This piece is the backbone of a monkey wrench: fixed jaw, slide and handle core. Heights run from the seat under the adjusting knob.

- Sliding jaw: window 25.4 x 15 mm, total play 0.1 to 0.3 mm, mouth chamfered 1.2 mm. It meets the fixed jaw at 147 mm; its nose is 24 mm thick and ends 52.5 mm from the bar's centreline. Its straps are split at the back: they go over the bar from the front, then are closed hot round it and riveted.
- Knob: 22.5 mm across, 14.8 mm long, both rims chamfered 0.9 mm, axis 21.5 mm in front of the centreline. It enters from the front and needs 0.1 to 0.3 mm end play.
- Its pivot: a 6 x 18 mm grooved pin, 6 mm standing out.
- Two grip scales: flat backs 10 mm apart, from -17.15 to -133.85 mm, on a grip 35 mm wide at its fullest; 4 mm rivets at -38 and -90 mm.

Jaws are forced apart with 22.3 kN, up to 51 mm from the centreline; the screw returns that thrust to the seat. A strength test pulls the grip with 4 kN at -86 mm, either way. The head's back also taps things. Outdoor use; 4,000 a year.

The load passes from the jaw to the hand through this piece, so I want no joint in it. It is drop forged in 42CrMo4 and hardened throughout to 42 HRC, which yields at about 1,150 MPa.

The slide is 25.1 x 14.7 mm, 0.3 mm under the window. With the fixed jaw loaded at its tip, 22.3 kN x 50.6 mm bends it to 730 MPa, plus 60 MPa of tension.

A notch 15 mm long takes the knob with 0.2 mm end play. Its floor lies 9.9 mm from the centreline, which clears the knob by about 0.3 mm. The step below is 13 mm deep on the screw axis, enough to hold 12 mm of the pin.

The handle core keeps the full width of the grip and is 10 mm thick between the scales. Head sides, bolster and butt stay as forged; working faces are milled, with radii at their roots. The head's back is crowned 0.8 mm for striking.

CAD program (CadQuery, mm):

```python
"""Bar."""

import math

import cadquery as cq

WINDOW_W, WINDOW_T, SLIDE_PLAY = 25.4, 15, 0.3
BAR_W, BAR_T, BAR_L = WINDOW_W - SLIDE_PLAY, WINDOW_T - SLIDE_PLAY, 147
HEAD_H, HEAD_T, HEAD_NOSE_H, HAMMER_CROWN = 23, 24, 7, 0.8
NOSE_X, SLOPE_X, HAMMER_X = -52.5, -13, 25.5
HEAD_CORNER_R, HEAD_EDGE_R, ROOT_R, BLEND_R = 4, 1.5, 1, 3
NOTCH_L, NOTCH_X = 15, -9.9
FORGE_DRAFT, FACE_STOCK, HAMMER_STOCK = 5, 2.5, 2.2  # nose and crown keep the draft of the dies
SCREW_X = -21.5
PIN_D = 6
COLLAR_L, GRIP_END, BUTT = 17, -134, -141
GRIP = [(-COLLAR_L, 15.2, 12.8), (-40, 15.8, 13.2), (-63, 16.9, 13.7), (-86, 17.5, 14),
        (-110, 15.6, 12.8), (GRIP_END, 11.3, 9.8)]
BUTT_W, BUTT_CROWN, BUTT_R = 9.8, 1.5, 2.5
STEP_R, STEP_TAPER, STEP_SLOPE, PROUD = 8, 15, 16, 0.2
COVE_X, COVE_Y, COVE_R, COVE_ANGLE = 15.1, -17.6, 5, 75
TANG_T = 10
RIVET_YS = (-38, -90)
TANG_HOLE = 4.2


def across(y):
    """The plane square to the bar at y, facing the butt."""
    return cq.Workplane("XZ", origin=(0, y, 0))


def polar(length, angle):
    return cq.Vector(length * math.cos(math.radians(angle)), length * math.sin(math.radians(angle)))


def corners_at(body, points):
    """The edges of the body with their middles at the points."""
    return body.newObject([body.edges(cq.selectors.NearestToPointSelector(point)).val() for point in points])


def flattened(body, ratio):
    """The body scaled in z only."""
    matrix = cq.Matrix([[1, 0, 0, 0], [0, 1, 0, 0], [0, 0, ratio, 0]])
    return cq.Workplane(obj=body.val().transformGeometry(matrix))


def hammer_face(stock=0):
    x = HAMMER_X + stock
    return (
        cq.Workplane()
        .moveTo(x, BAR_L - FACE_STOCK)
        .threePointArc((x + HAMMER_CROWN, BAR_L + (HEAD_H - FACE_STOCK) / 2), (x, BAR_L + HEAD_H))
    )


def head_outline():
    """The head at the parting of the dies, with stock on jaw face and hammer face."""
    outline = (
        hammer_face(HAMMER_STOCK)
        .lineTo(SLOPE_X, BAR_L + HEAD_H)
        .lineTo(NOSE_X, BAR_L + HEAD_NOSE_H)
        .lineTo(NOSE_X, BAR_L - FACE_STOCK)
        .close()
        .val()
    )
    return outline.fillet2D(HEAD_CORNER_R, outline.Vertices())


def grip():
    sections = [across(y).ellipse(half_w, half_t).val() for y, half_w, half_t in GRIP]
    return cq.Workplane(obj=cq.Solid.makeLoft(sections))


def bolster(stock):
    """Collar and step, with so much stock on their face."""
    half_w, half_t = GRIP[0][1] + PROUD, GRIP[0][2] + PROUD
    screw = cq.Vector(SCREW_X, 0)
    collar = (
        across(stock)
        .ellipseArc(half_w, half_t, 0, 90, startAtCurrent=False)
        .spline(
            [screw + polar(STEP_R, 90 + STEP_TAPER)],
            tangents=[(-1, 0), polar(1, 180 + STEP_TAPER)],
            includeCurrent=True,
        )
        .threePointArc(screw + polar(STEP_R, 135 + STEP_TAPER / 2), (SCREW_X - STEP_R, 0))
        .mirrorX()
        .extrude(COLLAR_L + stock + COVE_R)
    )
    # The underside of the step sweeps into the oval of the grip
    center = cq.Vector(COVE_X, COVE_Y) + polar(COVE_R, COVE_ANGLE - 90)
    cove_mid = center + polar(COVE_R, (COVE_ANGLE + STEP_SLOPE) / 2 + 90)
    cove_end = center + polar(COVE_R, STEP_SLOPE + 90)
    rim = cove_end + polar(COLLAR_L, STEP_SLOPE)
    underside = (
        cq.Workplane()
        .moveTo(COVE_X, COVE_Y)
        .threePointArc(cove_mid, cove_end)
        .lineTo(rim.x, rim.y)
        .lineTo(rim.x, COLLAR_L)
        .lineTo(0, COLLAR_L)
        .lineTo(0, COVE_Y)
        .close()
        .revolve(360, (0, 0, 0), (0, 1, 0))
    )
    collar = collar.intersect(flattened(underside, half_t / half_w))
    # Toward the parting of the dies it has their draft
    below = [cq.Vector(-cove_end.x, cove_end.y), cq.Vector(-rim.x, rim.y), cq.Vector(-rim.x, COVE_Y)]
    parting = cq.Wire.makePolygon(below, close=True)
    spread = parting.offset2D(half_t * math.tan(math.radians(FORGE_DRAFT)), "intersection")[0]
    draft = cq.Workplane(obj=cq.Solid.makeLoft([parting, spread.moved(cq.Location((0, 0, half_t)))], True))
    return collar.cut(draft).cut(draft.mirror("XY"))


def butt():
    _, half_w, half_t = GRIP[-1]
    crown_r = (BUTT_W**2 + BUTT_CROWN**2) / (2 * BUTT_CROWN)
    crown_mid = (BUTT_W / 2, BUTT + crown_r - math.sqrt(crown_r**2 - (BUTT_W / 2) ** 2))
    half = (
        cq.Workplane()
        .moveTo(0, BUTT)
        .threePointArc(crown_mid, (BUTT_W, BUTT + BUTT_CROWN))
        .lineTo(half_w, GRIP_END)
        .lineTo(0, GRIP_END)
        .close()
    )
    corner = half.vertices(cq.selectors.NearestToPointSelector((BUTT_W, BUTT + BUTT_CROWN, 0))).vals()
    dome = (
        cq.Workplane(obj=half.val().fillet2D(BUTT_R, corner))
        .toPending()
        .revolve(360, (0, 0, 0), (0, 1, 0))
    )
    return flattened(dome, half_t / half_w)


# Head, bar and handle, with stock where they are milled
bar = (
    cq.Workplane(obj=head_outline())
    .toPending()
    .extrude(HEAD_T / 2, taper=FORGE_DRAFT)
    .mirror("XY", union=True)
    .faces("<Z or >Z")
    .edges()
    .fillet(HEAD_EDGE_R)
)
bar = bar.union(
    across(BAR_L).rect(BAR_W + 2 * FACE_STOCK, BAR_T + 2 * FACE_STOCK).extrude(BAR_L - BLEND_R)
)
bar = bar.union(bolster(BLEND_R)).union(grip()).union(butt())

# Hammer face, jaw face, both edges of the bar, the notch for the knob, and the step
bar = bar.cut(
    hammer_face()
    .lineTo(BAR_L, BAR_L + HEAD_H)
    .lineTo(BAR_L, BAR_L - FACE_STOCK)
    .close()
    .extrude(2 * HEAD_T)
    .translate((0, 0, -HEAD_T))
)
front = [(-BAR_W / 2, BAR_L), (-BAR_W / 2, NOTCH_L), (NOTCH_X, NOTCH_L), (NOTCH_X, 0)]
rear = [(BAR_W / 2, BAR_L), (BAR_W / 2, 0)]
for edge, roots, outside in ((front, [front[0], *front[2:]], -BAR_L), (rear, rear, BAR_L)):
    side = (
        cq.Workplane("XY", origin=(0, 0, -HEAD_T))
        .polyline([*edge, (outside, 0), (outside, BAR_L)])
        .close()
        .extrude(2 * HEAD_T)
    )
    bar = bar.cut(corners_at(side, [(x, y, 0) for x, y in roots]).fillet(ROOT_R))

# The flats of the bar, which blend into the bolster, and the seats for the scales
for start, end, floor, start_r in (
    (0, BAR_L, BAR_T / 2, BLEND_R),
    (GRIP_END, -COLLAR_L, TANG_T / 2, ROOT_R),
):
    flat = (
        cq.Workplane("YZ", origin=(-BAR_L, 0, 0))
        .moveTo(start, floor)
        .rect(end - start, HEAD_T, centered=False)
        .extrude(2 * BAR_L)
    )
    flat = corners_at(flat, [(0, start, floor)]).fillet(start_r)
    flat = corners_at(flat, [(0, end, floor)]).fillet(ROOT_R)
    bar = bar.cut(flat).cut(flat.mirror("XY"))

bar = bar.cut(
    cq.Workplane("XY", origin=(0, 0, -HEAD_T))
    .pushPoints([(0, y) for y in RIVET_YS])
    .circle(TANG_HOLE / 2)
    .extrude(2 * HEAD_T)
)
bar = bar.cut(across(0).moveTo(SCREW_X, 0).circle(PIN_D / 2).extrude(COLLAR_L))

result = bar
```
